A banjo's wooden resonator must come off by hand. Thumbscrews on the body side grip four fixed points on the resonator's inner wall; this is one of those points.

- Datum: the wall's inner face, a hollow curve of 161 mm radius. The wall is 13 mm thick here, laminated mahogany, and its outside must stay unmarked.
- The thumbscrew is M4 and runs parallel to the wall, its axis 3.5 mm in from the face. It comes through a steel plate 2.5 mm thick, which must sit flat on this part, and reaches 6.5 mm beyond the plate.
- Worst load: the whole instrument, 5.3 kg, hanging on one point along the thumbscrew.
- It is undone and tightened for years, in damp air.
- At least 15 mm is free inward from the wall.
- Needed: 8,000 a year, four to an instrument.

The plate needs a flat seat and the thumbscrew a lasting metal thread, while the wall can only be entered from inside. A square brass stud with a wood screw for a tail does all three.

The head is 10 x 10 mm and 9 mm long, so each side is a flat seat. An M4 thread runs across it, 3.4 mm from the shoulder; the shoulder's edges meet the hollow wall first and stand it off 0.1 mm, which puts the thread on the thumbscrew's axis. The 10 mm of thread takes all of the screw's 6.5 mm.

The tail is 6 mm across, with a coarse 1.8 mm pitch for wood, and 7.5 mm long, so it stays well inside the 13 mm wall. Hanging 52 N on the thread bends its 3.84 mm core with 52 x 3.4 = 177 N·mm, or 32 MPa. The lug is turned from square free-cutting brass bar, cross-drilled, tapped and nickel-plated.

The part in CadQuery (millimetres):

```python
"""Wall lug. Square stud on a wood screw, cross-tapped M4."""

import cadquery as cq

SLOT_R = 157.5
RESO_R = 175.5
WALL_T = 12
LINING_T = 2.5
WALL_R = RESO_R - WALL_T
LINING_R = WALL_R - LINING_T
THREAD_RELIEF = 1.5
LUG_W = 10
LUG_L = 9
LUG_TAIL = 7.5
LUG_SCREW = 6
LUG_PITCH = 1.8
LUG_R = LINING_R - 0.1


def turned(*corners):
    """A section of (r, z) corners, revolved about z."""
    return cq.Workplane("XZ").polyline(corners).close().revolve(360, (0, 0, 0), (0, 1, 0))


def screw_shank(d, length, root=0.76):
    """Section of a turned thread, from its chamfered tip up to its relief."""
    r, core = d / 2, root * d / 2
    return [(0, -length), (core, -length), (r, r - core - length), (r, -THREAD_RELIEF), (core, -THREAD_RELIEF), (core, 0)]


shank = turned(*screw_shank(LUG_SCREW, LUG_TAIL, 1 - 1.2 * LUG_PITCH / LUG_SCREW), (0, 0))
cross_hole = cq.Workplane("XZ", origin=(0, 0, LUG_R - SLOT_R)).circle(2).extrude(LUG_W, both=True)

result = (
    cq.Workplane("XY")
    .box(LUG_W, LUG_W, LUG_L, centered=(True, True, False))
    .union(shank)
    .cut(cross_hole)
)
```
